Twenty times a year we need the right-hand wall of a mower's removable hull, which carries no load but keeps out rain and grass. It closes a 1.5 mm aluminium skin whose inner faces run through these points (distance behind the mower's midpoint, height, with the deck's top at 116): (-282.5, 126.4), (-53.4, 348.5), (269.5, 348.5) and (318.5, 310.3), then straight down at both ends to a foam seal that holds the hull's edge at 117.4. A fixed 35 mm pivot housing passes through the wall at (-25, 191), the hull must lift straight up past it, and fixed nuts wait at (-190, 159) and (241, 163) for M5 and at (-215, 151) for M4. Round the housing a fixed steel plate stands 2.1 mm inside the wall, flat from -58 to 4 behind the midpoint and from the deck up to 219.

The wall only closes the skin, so it is a flat blank of the same 1.5 mm 5052 sheet, laser-cut and TIG-welded in. Like metals weld cleanly, and a flat blank needs no bending.

Its outline follows the skin's inner faces, with 1.5 mm corners to match the bends.

A round hole for the pivot housing would trap the hull. The cut-out is therefore a notch, open at the foot, 38 mm wide and rounded at the top, which leaves 1.5 mm above and beside the housing. Below the housing the notch stays open, 38 mm wide and 56 mm high, and foam alone can't close that: the fixed plate covers it from behind. A 3 mm foam strip on the plate, round the notch's edge, seals the 2.1 mm between plate and wall.

The nuts are fixed to the deck and the hull is a weldment, so their positions will scatter. The screw holes are 2 mm over size: 7 mm for M5 and 6 mm for M4.

The model, in OpenSCAD:

```openscad
// Right side.

$fn = 96;

HULL_T = 1.5;
HULL_R = 1.5;
HULL_FOOT = 117.4;
ROOF = 350;
NOSE_FOOT = [-284, 127];
NOSE_TOP = [-54, ROOF];
ROOF_END = [270, ROOF];
BACK_TOP = [320, 311];
FRONT_SCREW = [-190, 159];
SMALL_SCREW = [-215, 151];
REAR_SCREW = [241, 163];
PIVOT_Y = -25;
FRONT_PIVOT_Z = 191;
HOUSING_D = 35;
SIDE_NOTCH = HOUSING_D + 3;
FOOT_EXTRA = 10;  // drawn below the foot and trimmed off, so that the foot's corners stay sharp
eps = 0.01;

HULL_LINE = [
    [NOSE_FOOT[0], HULL_FOOT - FOOT_EXTRA],
    NOSE_FOOT,
    NOSE_TOP,
    ROOF_END,
    BACK_TOP,
    [BACK_TOP[0], HULL_FOOT - FOOT_EXTRA]
];

// The face inside the hull, with rounded corners and a straight foot.
module inside_hull() {
    difference() {
        offset(r = HULL_R)
            offset(delta = -HULL_T - HULL_R)
                polygon(HULL_LINE);
        translate([NOSE_FOOT[0], HULL_FOOT - FOOT_EXTRA - eps])
            square([BACK_TOP[0] - NOSE_FOOT[0], FOOT_EXTRA + eps]);
    }
}

// The outline of a side, with the notch that drops over the pivot housing.
module hull_side(pivot_z) {
    difference() {
        inside_hull();
        hull()
            for (z = [pivot_z - 100, pivot_z])
                translate([PIVOT_Y, z])
                    circle(d = SIDE_NOTCH);
        for (p = [FRONT_SCREW, REAR_SCREW])
            translate(p)
                circle(3.5);  // 2 over the screws, for the welding's scatter and the gasket's squeeze
        translate(SMALL_SCREW)
            circle(3);
    }
}

linear_extrude(HULL_T)
    hull_side(FRONT_PIVOT_Z);
```
